Seven places on a sweeper need the same retaining piece under an M8 screw, 1,050 a year. Five clamp a drive flange onto a 20 mm motor shaft whose end lies 3.5 mm inside the flange's face; the flange's bore opens to 21 mm there, and a brush or fan wheel slides over its 42 mm pilot afterwards. The other two sit on top of a 24.9 mm upright pin and keep a turning sleeve from lifting off, whose bush has a flange 38 mm across. The screw pulls with up to 10 kN, and its head is 13 mm wide. All are exposed to damp.

One plain disc can do both jobs if its diameter suits both. At 36 mm it stays inside the 42 mm pilot, so the brush or fan wheel passes over it, and it covers 5.5 mm of the bush flange all round the pin.

On the motor shafts it spans an open 21 mm bore, and this sets the thickness. The screw's 10 kN acts about 4 mm inside the supporting edge. On the 13.5 mm wide ring that gives about 125 MPa on average at 4.76 mm thickness. In 3 mm sheet it would be over 300 MPa, and S235 would dish.

The disc is laser-cut with a 9 mm hole and zinc plated against damp. Using one size everywhere leaves the fitter nothing to mix up.

The model, in build123d:

```python
"""End washer."""

from build123d import *

X, Y, Z = Vector(1, 0, 0), Vector(0, 1, 0), Vector(0, 0, 1)
PLATE_5 = 4.76
CLEAR = {3: 3.4, 4: 4.5, 5: 5.5, 6: 6.6, 8: 9, 10: 11, 12: 13.5}


def rod(d, spots, way, length, mode=Mode.ADD):
    with Locations(*[Plane(spot, z_dir=way) for spot in spots]):
        Cylinder(d / 2, length, align=(Align.CENTER, Align.CENTER, Align.MIN), mode=mode)


def bore(d, spots, way, depth):
    rod(d, spots, way, depth, Mode.SUBTRACT)


def through(d, spots, way, reach=200):
    """Holes at (u, v), through all that lies within reach of the middle plane. u and v are y, z along X; x, z along Y; x, y along Z."""
    bore(d, [Vector((0, u, v) if way == X else (u, 0, v) if way == Y else (u, v, 0)) - way * reach for u, v in spots], way, 2 * reach)


with BuildPart() as piece:
    rod(36, [(0, 0, 0)], Z, PLATE_5)
    through(CLEAR[8], [(0, 0)], Z)

result = piece.part
```
